Background: a 24 V motor drives the first belt stage of a pedal trainer. Its shaft needs a pulley.

Requirements, measured from the motor's mounting face along the shaft:
- The shaft is 10 mm across and ends at 34 mm. A flat 0.5 mm deep runs from 2.5 mm to the end.
- The motor is bolted to a plate that reaches 5 mm. The screwed-on tray of the mains power supply begins at 37.5 mm and lies over part of the pulley.
- The belt's middle is at 25 mm. It has five PJ ribs, pitch 2.34 mm, with 40° grooves, and its cord runs 1.2 mm outside the rim.
- The driven pulley's cord circle is 102.4 mm; a reduction of 3.6 to 3.9 is wanted.
- Peak torque is 1.05 Nm in both directions, at up to 1,250 rpm.
- The pulley must come off with a hand tool.
- 200 are needed a year.

A 25 mm rim puts the belt's cord at 27.4 mm, so the reduction is 102.4/27.4 = 3.74. Under the grooves 5.4 mm of steel remains round the 10 mm bore.

The shaft has a flat, so a set screw can hold the pulley without a keyway. It can't sit under the belt. The pulley is therefore 24 mm long: 14 mm for the grooves and 10 mm of plain collar toward the motor, with an M5 thread in the collar's middle. An 8 mm screw bears on the flat and ends flush with the outside. At the shaft's surface the peak torque is only 1.05/0.005 = 210 N.

The pulley lies between 8 and 32 mm, which leaves 3 mm to the plate and 5.5 mm to the tray. It must slide 34 - 8 = 26 mm to leave the shaft, so the trainer is unplugged and the tray unscrewed first.

It is turned from free-cutting bar, which also taps cleanly, and zinc plated.

The part in CadQuery (millimetres):

```python
"""Motor pulley. z = 0 is the belt's middle, 25 mm from the motor's mounting face; +Z points away from the motor."""

import math
import cadquery as cq

MOTOR_SHAFT = 10
MOTOR_PULLEY_D = 25
PULLEY_W = 14
RIBS = 5
RIB_PITCH = 2.34
RIB_ANGLE = 40
GROOVE_DEPTH = 2.1
GROOVE_FLOOR = 0.5
MOTOR_SET_AT = 5

RIB_AT = [(k - (RIBS - 1) / 2) * RIB_PITCH for k in range(RIBS)]


def groove_half(depth):
    return GROOVE_FLOOR / 2 + (GROOVE_DEPTH - depth) * math.tan(math.radians(RIB_ANGLE / 2))


def ribbed(blank, d):
    """PJ grooves, centred on z = 0."""
    for z in RIB_AT:
        groove = (
            cq.Workplane("XZ")
            .polyline([(d / 2 - depth, z + s * groove_half(depth)) for depth, s in ((-0.2, -1), (-0.2, 1), (GROOVE_DEPTH, 1), (GROOVE_DEPTH, -1))])
            .close()
            .revolve(360, (0, 0, 0), (0, 1, 0))
        )
        blank = blank.cut(groove)
    return blank


MOTOR_PULLEY = (
    cq.Workplane("XY", origin=(0, 0, -PULLEY_W / 2 - 2 * MOTOR_SET_AT))
    .circle(MOTOR_PULLEY_D / 2)
    .circle(MOTOR_SHAFT / 2)
    .extrude(PULLEY_W + 2 * MOTOR_SET_AT)
    .edges("%CIRCLE")
    .chamfer(0.4)
)
MOTOR_PULLEY_TAPS = (
    cq.Workplane("YZ", origin=(MOTOR_PULLEY_D / 2, 0, -PULLEY_W / 2 - MOTOR_SET_AT))
    .circle(5 / 2)
    .extrude(-9)
)

result = ribbed(MOTOR_PULLEY, MOTOR_PULLEY_D).cut(MOTOR_PULLEY_TAPS)
```
